A soccer robot's battery slides lengthwise into a metal channel and is changed at half-time. Something has to centre it between the side walls and keep it from knocking when the robot falls.

- Pack: 97 mm long, 72 mm wide, 20 mm high, 270 g, with flat sides. It rides 1 mm above the channel's floor.
- Channel: 116 mm long, walls 87 mm apart inside, with a 2 mm radius where wall meets floor.
- Inside the back wall are two clinch nuts, 6.3 mm across, 24 mm to each side of the middle and centred 14.5 mm above the floor. With their screws' ends they reach 2 mm into the gap beside the pack.
- One piece on each wall, the same for both, 12 a year.
- The pack goes in by hand from one end and must not catch.
- Lying on its front or back, the robot puts the pack's 2.6 N on one piece; falls add shocks. In a fall the pack drops about 240 mm, and the back of the torso has no padding.

Centred, the pack leaves (87 − 72) / 2 = 7.5 mm on each side. A strip of closed-cell polyethylene foam, 65 kg/m³ and 8 mm deep, fills that with 0.5 mm of squeeze: enough to stop rattle, little enough to slide past.

It is cut in profile from 8 mm foam sheet, so it needs no shaping afterwards. The strip is 84 mm long. At each end the face slopes back from 8 to 4 mm over 10 mm, which gives the pack's corner 3.5 mm of clearance as it enters. Both ends are alike, so one shape fits either wall.

Between the ramps 64 mm stays flat. At rest on its side the pack presses on it with only 2.6 N / (64 × 8 mm), about 5 kPa. Falls decide the foam. The worst is one flat on the back on a hard floor, where little but the foam stops the pack: 2.6 N × 240 mm = 0.62 J. The pack has 7.5 − 2 = 5.5 mm to go before it meets the screw ends, so the foam must push back with 0.62 J / 5.5 mm = 113 N on average, or 0.22 MPa. Over that travel this one manages about 0.15 MPa. As drawn, the strip lets the pack strike the screw ends in such a fall.

It must be 18 mm high instead of 8, cut from thicker sheet, with two notches 8 mm wide that run from its top edge down to 10.5 mm above the floor and clear the nuts. That puts 64 × 18 − 2 × 8 × 9.5 = 1000 mm² against the pack, and 113 N is then 0.11 MPa, which this foam can give. Sliding the pack in will take some 30 N, still easy by hand.

As drawn, the straight back is glued to the wall from 2 to 10 mm above the floor: above the bend, and just over 1 mm below the nuts. The higher strip starts at the same 2 mm and ends at 20 mm.

The part in FreeCAD (millimetres):

```python
"""Battery bolster. Two of these centre the pack between the walls; y = 0 is glued to a wall, and the ends are ramps"""

import FreeCAD as App
import Part
from FreeCAD import Vector

SHEET = 2
BACK_Y = 56
BOX_FRONT = -35
BATTERY = (97, 72, 20)
FOAM_T = 8
BOLSTER_L = 84
BOLSTER_SQUEEZE = 0.5

half, deep = BOLSTER_L / 2, (BACK_Y - BOX_FRONT - BATTERY[1]) / 2 - SHEET + BOLSTER_SQUEEZE
outline = Part.makePolygon([
    Vector(half, 0, 0),
    Vector(half, deep - 4, 0),
    Vector(half - 10, deep, 0),
    Vector(-(half - 10), deep, 0),
    Vector(-half, deep - 4, 0),
    Vector(-half, 0, 0),
    Vector(half, 0, 0),
])
bolster = Part.Face(outline).extrude(Vector(0, 0, FOAM_T))

result = bolster
Part.show(result)
```
